- Bottom housing of a desktop robot arm. Datum: arm axis, underside z = 0, +y to the rear; mm.
- Stands in a plate's pocket, x ±46, y −46 to 60.5, 4.5 deep; M4 threads at (±40.5, −38.5) and (±40.5, 53).
- Upper housing starts at z = 34.5: 91 drum plus 72 wide bay to y = 57.5; M2.5 threads at (±15, −37.5), (±32, 40).
- Power board underside at z = 10.4, computer above at z = 23, both on (±24.5, ±29).
- Fan 25 x 25 x 10 centred at (4.5, −3.25), underside z = 4.5, blows up; it needs room air.
- Rear sockets hang from z = 23, fronts at y = 55: x = −19 and −1 (14.5 x 16), x = 17.75 (16 x 13.5).
- Left sockets at y = −21 to 22, the last for a 9 mm thick audio plug; memory card, 11 wide, at the front centre.
- Passes on 4.9 N m of tipping and 2.9 N m about z, the peaks of the arm's drives.
- Dry rooms; 300 a year.

The brief asks for one housing with many openings and posts, 300 times a year. I print it in PA12 powder, which needs no mould, with 2.2 mm walls and a 2.5 mm floor.

A foot 91.2 mm wide drops into the plate's pocket and takes four M4 screws. Bosses of 7.5 mm carry heat-set inserts for the board and fan. The upper housing is located by a lip and held by screws from below, their heads sunk in wells.

Air decides the floor. It is open under the fan, with a channel to the 13 mm front notch. Four inlets start at z = 4.7, just above the plate's rim. Fences under the power board keep the fan from drawing warm air back.

The rear wall is thinned to 1.2 mm round the sockets so that plugs seat fully. The left sockets share one 56 mm slot, whose floor dips at the audio socket for its thicker plug.

The model, in CadQuery:

```python
"""Lower base."""

import cadquery as cq

WALL = 2.2
PLAY = 0.2  # round what is laid into a printed pocket
SEAM = 0.5  # gap round each rear socket in its opening
RIB = 2
FAR = 70  # reach of a cut that runs out of the piece
BOSS_D = 7.5
INSERT_HOLE_D, INSERT_HOLE = 3.4, 5.5  # as printed: 0.5 under the knurls
CLEAR = {2: 2.4, 2.5: 2.9, 3: 3.4, 4: 4.5, 5: 5.5}
HEAD_ROOM = {2: 4.2, 2.5: 5, 3: 6.2, 4: 8}
CHAMFER = 0.3
BASE_D = 91
BASE_H = 87.5
BASE_SEAM = 34.5
BASE_FLOOR = 2.5
BASE_LIP = 2
BASE_LIP_T = 1.2
FOOT_Y, FOOT_T, FOOT_CORNER, FOOT_EDGE = (-BASE_D / 2, 60), 8, 4, 0.6
FOOT_SCREWS = [(x, y) for x in (-40.5, 40.5) for y in (-38.5, 53)]
BAY_W = 72
BAY_Y = 57.5
BAY_CORNER = 5
NOTCH_W, NOTCH_H = 13, 17.5
SIDE_SLOT_W, SIDE_SLOT_Z, SIDE_SLOT_X = 56, (17.5, 25.5), -29.7
AUDIO_DIP = (10, 15.5)  # the slot's floor dips for a 9 mm plug body: width and height
BASE_SCREWS = [(-15, -37.5), (15, -37.5), (-32, 40), (32, 40)]
BASE_SCREW_GRIP = 4
COMPUTER_W = 56
COMPUTER_Y = (-32.5, 52.5)
COMPUTER_Z = 23
COMPUTER_HOLES = [(x, y) for x in (-24.5, 24.5) for y in (-29, 29)]
USB_SOCKET, USB_X = (14.5, 17.5, 16), (-19, -1)
NETWORK_SOCKET, NETWORK_X = (16, 21.3, 13.5), 17.75
SOCKET_FRONT, PLUG_RECESS = 55, ((-28.5, 28), 1.5, (5.5, 25))  # room for the plugs' bodies: x, from the sockets, z
SIDE_SOCKETS = [(-21.3, 9, 3.2), (-6.5, 6.5, 3), (7, 6.5, 3), (21.5, 7, 5.5)]  # USB-C, two micro HDMI, audio: y, width, height
PROCESSOR_AT = (4.5, -3.25)
HEADER_BAR = 2.5
HEADER_SOCKET_H = 8.5
STANDOFF_H = HEADER_BAR + HEADER_SOCKET_H
POWER_BOARD_T = 1.6
POWER_BOARD_Z = COMPUTER_Z - STANDOFF_H - POWER_BOARD_T
FAN_PITCH = 20
FAN_Z = 4.5
FAN_WELL_D = 32
FAN_PEG = (2.5, 2)
FAN_SCREWS, FAN_PEGS = [[(PROCESSOR_AT[0] + k * FAN_PITCH / 2, PROCESSOR_AT[1] + k * way * FAN_PITCH / 2) for k in (-1, 1)] for way in (1, -1)]
FENCE_X, FENCE_Y = -12, (-32, 26)
INLET, INLET_Z, INLET_PITCH, INLET_COUNT, INLET_Y = 4.5, (4.7, 10), 5.7, 4, 15


def rods(d, z0, z1, places=((0, 0),)):
    """Cylinders along z at places (x, y)."""
    return cq.Workplane("XY", origin=(0, 0, z0)).pushPoints(list(places)).circle(d / 2).extrude(z1 - z0)


def block(x, y, z):
    """A box between pairs of coordinates; a single number is a width about the middle."""
    spans = [(-v / 2, v / 2) if isinstance(v, (int, float)) else v for v in (x, y, z)]
    size = [b - a for a, b in spans]
    return cq.Workplane("XY").box(*size, centered=False).translate(tuple(a for a, _ in spans))


def slab(x, y, z, corner):
    """A block whose upright corners are rounded."""
    return block(x, y, z).edges("|Z").fillet(corner)


def insert_holes(body, places, z):
    """Holes for inserts that go in along -z, with chamfered mouths."""
    return (
        body.copyWorkplane(cq.Workplane("XY", origin=(0, 0, z)))
        .pushPoints(places)
        .cskHole(INSERT_HOLE_D, INSERT_HOLE_D + 2 * CHAMFER, 90, depth=INSERT_HOLE)
    )


def base_outline(z0, z1, inset=0):
    """The drum and its rear bay, drawn in by inset."""
    bay = slab(BAY_W - 2 * inset, (0, BAY_Y - inset), (z0, z1), BAY_CORNER - inset)
    return rods(BASE_D - 2 * inset, z0, z1).union(bay)


lip, fence = (BASE_SEAM - BASE_LIP, BASE_SEAM + BASE_LIP), (0, POWER_BOARD_Z - PLAY)
(dip_w, dip_z), audio = AUDIO_DIP, (0, SIDE_SOCKETS[-1][0], 0)

room = (
    base_outline(BASE_FLOOR, lip[1], WALL)
    .cut(block(2 * FAR, (-FAR, COMPUTER_Y[0] - 3), lip))  # the lip stands only where no board has to pass
    .cut(block((-FAR, -BAY_W / 2), 2 * FAR, lip))
    .union(rods(BASE_D - 2 * (WALL + PLAY + BASE_LIP_T), *lip))
    .union(rods(FAN_WELL_D, 0, BASE_FLOOR, [PROCESSOR_AT]))
    .union(block(NOTCH_W, (-FAR, 0), (0, BASE_FLOOR)))
    .cut(rods(BOSS_D, 0, BASE_SEAM, BASE_SCREWS))
    .cut(rods(BOSS_D, 0, POWER_BOARD_Z, COMPUTER_HOLES))
    .cut(block((FENCE_X - RIB, FENCE_X), (-FAR, FENCE_Y[1]), fence))
    .cut(block((FENCE_X - RIB, FAR), (FENCE_Y[1], FENCE_Y[1] + RIB), fence))
    .cut(block((-FENCE_X, FAR), (FENCE_Y[0] - RIB, FENCE_Y[0]), fence))
    .cut(block((-FAR, SIDE_SLOT_X), SIDE_SLOT_W + 2 * RIB, (SIDE_SLOT_Z[0] - RIB, SIDE_SLOT_Z[0])))  # the side slot's floor
    .cut(block((-FAR, SIDE_SLOT_X), dip_w + 2 * RIB, (dip_z - RIB, dip_z)).translate(audio))
)

base = (
    slab(BASE_D + PLAY, (FOOT_Y[0] - PLAY / 2, FOOT_Y[1]), (0, FOOT_T), FOOT_CORNER)
    .faces(">Z").edges().chamfer(FOOT_EDGE)
    .union(base_outline(BASE_FLOOR, BASE_SEAM).faces(">Z").edges().chamfer(CHAMFER))
    .union(base_outline(BASE_SEAM, BASE_SEAM + BASE_LIP, WALL + PLAY))  # lip that locates the upper base
    .cut(room)
    .union(rods(BOSS_D, 0, FAN_Z, FAN_SCREWS + FAN_PEGS))
    .union(rods(FAN_PEG[0], FAN_Z, FAN_Z + FAN_PEG[1], FAN_PEGS))
    .cut(rods(BOSS_D + 2 * PLAY, BASE_SEAM, BASE_H, BASE_SCREWS))
    .cut(block(NOTCH_W, (-FAR, COMPUTER_Y[0] - 3), (0, NOTCH_H)))
    .cut(block(PLUG_RECESS[0], (SOCKET_FRONT + PLUG_RECESS[1], FAR), PLUG_RECESS[2]))
    .cut(block((-FAR, -COMPUTER_W / 2), SIDE_SLOT_W, SIDE_SLOT_Z))
    .cut(block((-FAR, -COMPUTER_W / 2), dip_w, (dip_z, SIDE_SLOT_Z[0])).translate(audio))
)

inlets = (
    cq.Workplane("XY", origin=(BASE_D / 2, INLET_Y, INLET_Z[0]))
    .rarray(1, INLET_PITCH, 1, INLET_COUNT)
    .rect(BASE_D / 3, INLET)
    .extrude(INLET_Z[1] - INLET_Z[0])
)
base = base.cut(inlets)

for x, (width, _, height) in [(USB_X[0], USB_SOCKET), (USB_X[1], USB_SOCKET), (NETWORK_X, NETWORK_SOCKET)]:
    base = base.cut(
        block((x - width / 2 - SEAM, x + width / 2 + SEAM), (SOCKET_FRONT, FAR), (COMPUTER_Z - height - SEAM, COMPUTER_Z + SEAM))
    )

base = (
    base.cut(rods(CLEAR[4], 0, FOOT_T, FOOT_SCREWS))
    .cut(rods(CLEAR[2.5], 0, BASE_SEAM, BASE_SCREWS))
    .cut(rods(HEAD_ROOM[2.5], 0, BASE_SEAM - BASE_SCREW_GRIP, BASE_SCREWS))
)
base = insert_holes(base, COMPUTER_HOLES, POWER_BOARD_Z)
base = insert_holes(base, FAN_SCREWS, FAN_Z)

result = base
```
